Gravel thrown up on the strip, and rain at 130 km/h, would soon wear through the cloth at the front of the wing. Protect it, and keep the nose smooth between the ribs, which stand about 250 mm apart.

Each wing has 4,120 mm of leading edge to cover, in two equal lengths end to end; that is 400 pieces a year. Sizes are in mm, with x forward from the rear spar's axis and z up from the flat underside. The nose is an arc of 52 radius about x 886, z 52. Behind it the top slopes back to a corner at (790, 150), blended with a radius of 420. The cloth on it is 0.3 thick.

On the underside, other parts end at x 821. On top they end at x 720. The air presses with 0.8 kPa at the front.

The cover has to be tougher than cloth and smooth, yet bend round a 52 mm nose without a mould. PET sheet of 0.5 mm does that. Wrapped cold, its surface stretches by only 0.5 / (2 x 52.5) = 0.5 %. I cut it flat by laser, lay it round the nose and glue it to the cloth.

Below, it begins at x 823, just ahead of its neighbours. It runs round the nose and ends at about x 731 on top, so the sheet is some 390 mm wide. Reaching past the nose to the flatter top gives a broad glue area and puts the rear edge where little grit strikes.

Each piece is 2,060 mm long, half the wing's leading edge. The sheet also bridges the gaps between ribs, where cloth alone would sink in.

The part in FreeCAD (millimetres):

```python
"""Leading edge band."""

import math

import FreeCAD as App
import Part
from FreeCAD import Vector


CLOTH = 0.3
SPARS = (("tube", 50.8, 1.5), ("tube", 76.2, 1.7))
NOSE_ARC, CAMBER = (886, 52), [(790, 150, 420), (540, 169, 1200), (250, 117, 2500)]  # x and radius; x, z and radius of the top's corners
SLEEVE_Y = (335, 1491, 2982, 4455)
BAND_X, BAND_T, BAND_LENGTHS = (823, 730), 0.5, 2  # the leading edge band reaches back to x below and above


def solve(error, a, b):
    """The value near a and b at which error is nil."""
    ea, eb = error(a), error(b)
    while abs(eb) > 1e-7:
        a, ea, b = b, eb, b - eb * (b - a) / (eb - ea)
        eb = error(b)
    return b


def corner_arcs(corners, out=0):
    """Start, middle and end of the arc at each corner (x, z, radius) of a convex polygon, moved outward by out."""
    points, arcs = [Vector(x, 0, z) for x, z, radius in corners], []
    for k, (here, corner) in enumerate(zip(points, corners)):
        radius = corner[2]
        back = (points[k - 1] - here).normalize()
        ahead = (points[(k + 1) % len(points)] - here).normalize()
        half, inward = back.getAngle(ahead) / 2, (back + ahead).normalize()
        centre, grown = here + inward * (radius / math.sin(half)), 1 + out / radius
        arc = [here + back * (radius / math.tan(half)), centre - inward * radius, here + ahead * (radius / math.tan(half))]
        arcs.append([centre + (p - centre) * grown for p in arc])
    return arcs


def outline(corners, out=0):
    """The closed wire of lines and arcs round those corners."""
    arcs, edges = corner_arcs(corners, out), []
    for arc, following in zip(arcs, arcs[1:] + arcs[:1]):
        edges.append(Part.Arc(*arc).toShape())
        edges.append(Part.LineSegment(arc[2], following[0]).toShape())
    return Part.Wire(edges)


def end_corner(x, radius, toward):
    """The corner on the underside whose arc has its centre at x."""
    way = math.copysign(1, x - toward[0])
    return solve(lambda u: way * (u - x) - radius / math.tan(math.atan2(toward[1], way * (u - toward[0])) / 2), x + way * 200, x + way * 210), 0, radius


AEROFOIL = [end_corner(0, SPARS[0][1] / 2, CAMBER[-1]), end_corner(*NOSE_ARC, CAMBER[0]), *CAMBER]


def wrap(corners, inside, thickness, length, keep):
    """Sheet wrapped round a section, inside off it: the part that lies within the polygon keep."""
    outer = Part.Face(outline(corners, inside + thickness))
    inner = Part.Face(outline(corners, inside))
    kept = Part.Face(Part.makePolygon([Vector(x, 0, z) for x, z in keep + keep[:1]]))
    section = outer.cut(inner).common(kept)
    return section.translated(Vector(0, -length / 2, 0)).extrude(Vector(0, length, 0))


def make_leading_edge_band():
    return wrap(AEROFOIL, CLOTH, BAND_T, (SLEEVE_Y[-1] - SLEEVE_Y[0]) / BAND_LENGTHS, [(BAND_X[0], -10), (1000, -10), (1000, 200), (BAND_X[1] + 6, 200), (BAND_X[1] - 7, 60), (BAND_X[0], 60)])


result = make_leading_edge_band()
Part.show(result)
```
